Middle layer of an 8 mm thick wing servo; it carries the drive. x from mid-length, z from the lower seam, mm.
- Covers: 23.5 x 8, corners R1, seams at z 0 and 6.3. Their rooms are 22.3 x 7.1. M1.2 screws pass at (±10.75, ±3).
- Motor: 7 dia, x -7.2, from below, front face at z 4.45.
- Gear pins: feet 0.815 and 1.015 dia, 2.3 long, at x -2.925 and 1.275; collars rest at z 4.35. Wheels up to 6.9 dia turn above.
- Output bearing: 5 dia x 2, x 5.9, top at z 4.35.
- Potentiometer: 6.4 square, same axis, upper face at z 2. A pilot on that face, 3.96 dia x 0.25, centres it in the shaft's hole.
- Control board: top at z -0.8; must not lift.
- Output lug: reaches 20° either side of +x, radius 3.4, z 6.45 to 7.85. Stop it at ±70° against 0.31 N·m.
- Pin load up to 150 N; pin and bearing axes true within 0.02, the motor's within 0.04.
- 10,000 a year.

Only 0.49 mm of wall remains beside the motor, and the pins' and bearing's axes must hold 0.02, so I mill the frame from 6061-T6 and anodise it. The bearing seat and both pin holes are cut in one clamping; the motor's bore is then located on that seat.

The gear deck lies at z 4.35. Between the pins it is thinned to 0.6 from below. At each pin a bar stays, so the hole is 2.35 deep and holds the whole foot. A 0.35 shoulder under the bearing takes a push on the output.

Two posts rise 1.4 above the upper seam with faces at x 5.9. The lug's edge, 20° ahead of its middle, lies flat on them after 70°. At a radius of 3.06 stall presses with 101 N, 0.7 above the seam: 71 N·mm on 0.7 mm³, or 100 MPa.

Posts and end noses also pilot the top cover with 0.05 play. A foot 0.7 deep pilots the bottom cover and ends 0.1 above the board.

CAD program (FreeCAD, mm):

```python
"""Frame. Stands on z = 0 with its lower seam."""

import math
import FreeCAD as App
import Part
from FreeCAD import Vector

case_l, case_w, corner_r = 23.5, 8, 1
bottom_h = 6
frame_h = 6.3
z_frame = bottom_h
z_cover = z_frame + frame_h
fine_break = 0.1
x_output = 5.9
wall = 0.45
end_wall = 0.6
room_l, room_w = case_l - 2 * end_wall, case_w - 2 * wall
upper_bevel, lower_bevel = 2.9, 2.4  # the rooms' cut corners, round the screws
rough_r, fine_r = 1.3, 0.8  # inside corners
pilot_play, unit_play = 0.05, 0.02
half_lead_in = 0.15
screw_x, screw_y = case_l / 2 - corner_r, case_w / 2 - corner_r
screw_spots = [(i * screw_x, j * screw_y) for i in (-1, 1) for j in (-1, 1)]
screw_hole_d = 1.3
fine_module, output_module = 0.15, 0.25
motor_gear_teeth, first_wheel_teeth = 13, 44
first_pinion_teeth, second_wheel_teeth = 11, 45
fourth_pinion_teeth, output_wheel_teeth = 11, 26
x_pin_b = x_output - output_module * (fourth_pinion_teeth + output_wheel_teeth) / 2
x_pin_a = x_pin_b - fine_module * (first_pinion_teeth + second_wheel_teeth) / 2
x_motor = x_pin_a - fine_module * (motor_gear_teeth + first_wheel_teeth) / 2
z_deck, deck_t, deck_gap = 10.35, 0.6, 0.25
thin_face = 0.4
third_face = 0.55
fourth_face = 1.2
thin_gap = 0.2
wheel_gap = 0.15
z_wheel_1 = z_deck + deck_gap
z_wheel_2 = z_wheel_1 + thin_face + thin_gap
z_wheel_3 = z_wheel_2 + thin_face + thin_gap
z_wheel_4 = z_wheel_3 + third_face + wheel_gap
z_wheel_5 = z_wheel_4 + fourth_face + wheel_gap
bore_a = 0.8
bore_b = 1
bridge_half = 1
lower_bearing = (1.5, 5, 2)
seat_shoulder, seat_play = 0.35, 0.02
z_lower_seat = z_deck - lower_bearing[2]
lower_seat_d = lower_bearing[1] + seat_play
shaft_hole_d = 4
post_l, post_y, nose_r = 2.3, 2.7, 0.2
post_x0, post_x1 = x_output - post_l, x_output
z_post = z_wheel_5 - wheel_gap
nose_x, nose_h, foot_x = 9.6, 0.6, 10
motor_d = 7
motor_bore_d = motor_d + seat_play
z_motor = z_wheel_1 - wheel_gap
pot_w = 6.4
z_pot = z_lower_seat - seat_shoulder
board_t = 0.8
z_board = 4.4
board_play = 0.1
NEAR = 0.01


def rounded_plan(corners):
    """A face on z = 0 with the given corners, each (x, y, radius), counterclockwise."""
    points = [Vector(x, y, 0) for x, y, r in corners]
    bends = []
    for i, (x, y, r) in enumerate(corners):
        p = points[i]
        back = (points[i - 1] - p).normalize()
        ahead = (points[(i + 1) % len(points)] - p).normalize()
        if r:
            half = back.getAngle(ahead) / 2
            reach = r / math.tan(half)
            middle = p + (back + ahead).normalize() * (r / math.sin(half) - r)
            bends.append((p + back * reach, middle, p + ahead * reach))
        else:
            bends.append((p, None, p))
    edges = []
    for i, (start, middle, end) in enumerate(bends):
        if middle is not None:
            edges.append(Part.Arc(start, middle, end).toShape())
        edges.append(Part.LineSegment(end, bends[(i + 1) % len(bends)][0]).toShape())
    return Part.Face(Part.Wire(edges))


def prism(plan, z0, z1):
    return plan.extrude(Vector(0, 0, z1 - z0)).translated(Vector(0, 0, z0))


def lead_in(solid, z):
    """Chamfer all edges of the solid's end face at height z."""
    return solid.makeChamfer(half_lead_in, [e for e in solid.Edges if abs(e.CenterOfMass.z - z) < NEAR])


def slot_plan(x0, x1, width, radius=fine_r):
    y = width / 2
    return rounded_plan([(x0, -y, radius), (x1, -y, radius), (x1, y, radius), (x0, y, radius)])


def case_plan():
    return slot_plan(-case_l / 2, case_l / 2, case_w, corner_r)


def pilot_plan(bevel, x0):
    """The end of the case's eight-sided room beyond x0, smaller by pilot_play, with round corners."""
    x1 = room_l / 2 - pilot_play
    y1 = room_w / 2 - pilot_play - (bevel - pilot_play * (2 - math.sqrt(2)))
    y0 = y1 + x1 - x0
    return rounded_plan([(x0, -y0, nose_r), (x1, -y1, rough_r), (x1, y1, rough_r), (x0, y0, nose_r)])


def posts():
    """Two posts of the frame: the output's stops, and pilots for the top cover."""
    post_w = room_w / 2 - pilot_play - post_y
    post_h = z_post - z_cover
    return [
        lead_in(Part.makeBox(post_l, post_w, post_h, Vector(post_x0, y, frame_h)), frame_h + post_h)
        for y in (-post_y - post_w, post_y)
    ]


def noses():
    """The frame's pilots in both ends of the top cover."""
    nose = lead_in(prism(pilot_plan(upper_bevel, nose_x), frame_h, frame_h + nose_h), frame_h + nose_h)
    return [nose, nose.mirror(Vector(0, 0, 0), Vector(1, 0, 0))]


def foot():
    """The frame's pilot in the bottom cover, which also keeps the board down."""
    z_foot = z_board + board_t + board_play - z_frame
    return lead_in(prism(pilot_plan(lower_bevel, foot_x), z_foot, 0), z_foot)


def gear_well_plan():
    """The frame's sunk gear deck, round the stop posts."""
    y = room_w / 2
    bevel_x = room_l / 2 - upper_bevel
    end_y = y - (nose_x - bevel_x)
    side = [
        (nose_x, end_y, fine_r),
        (bevel_x, y, fine_r),
        (post_x1, y, fine_r),
        (post_x1, post_y, 0),
        (post_x0, post_y, 0),
        (post_x0, y, fine_r),
        (-bevel_x, y, fine_r),
        (-nose_x, end_y, fine_r),
    ]
    return rounded_plan(side + [(px, -py, r) for px, py, r in reversed(side)])


def between_pins_plan():
    """A pocket that leaves a bar across the case at each gear pin."""
    return slot_plan(x_pin_a + bridge_half, x_pin_b - bridge_half, room_w)


def frame_pockets():
    """The frame's rooms from below and the heights that they reach: for the potentiometer, which its end wall clocks, and under the gear deck."""
    return [
        (slot_plan(x_motor + 0.5, x_output + pot_w / 2 + unit_play, room_w, rough_r), z_pot),
        (between_pins_plan(), z_deck - deck_t),
    ]


frame = prism(case_plan(), 0, frame_h)
frame = frame.multiFuse(noses() + posts() + [foot()]).removeSplitter()

deck = z_deck - z_frame
pot = z_pot - z_frame
cuts = [prism(gear_well_plan(), deck, frame_h)]
for plan, z in frame_pockets():
    cuts.append(prism(plan, 0, z - z_frame))
cuts += [
    Part.makeCylinder(motor_bore_d / 2, z_motor - z_frame, Vector(x_motor, 0, 0)),
    Part.makeCone(motor_bore_d / 2 + half_lead_in, motor_bore_d / 2, half_lead_in, Vector(x_motor, 0, 0)),
]
cuts += [  # 691X seat
    Part.makeCylinder(lower_seat_d / 2, z_deck - z_lower_seat, Vector(x_output, 0, z_lower_seat - z_frame)),
    Part.makeCone(lower_seat_d / 2, lower_seat_d / 2 + half_lead_in, half_lead_in, Vector(x_output, 0, deck - half_lead_in)),
    Part.makeCylinder(shaft_hole_d / 2, z_deck - z_pot, Vector(x_output, 0, pot)),
]
for x, bore in ((x_pin_a, bore_a), (x_pin_b, bore_b)):
    cuts.append(Part.makeCylinder(bore / 2, z_deck - z_pot, Vector(x, 0, pot)))
    cuts.append(Part.makeCone(bore / 2, bore / 2 + fine_break, fine_break, Vector(x, 0, deck - fine_break)))
for x, y in screw_spots:
    cuts.append(Part.makeCylinder(screw_hole_d / 2, frame_h, Vector(x, y, 0)))
for tool in cuts:
    frame = frame.cut(tool)

result = frame.removeSplitter()
Part.show(result)
```
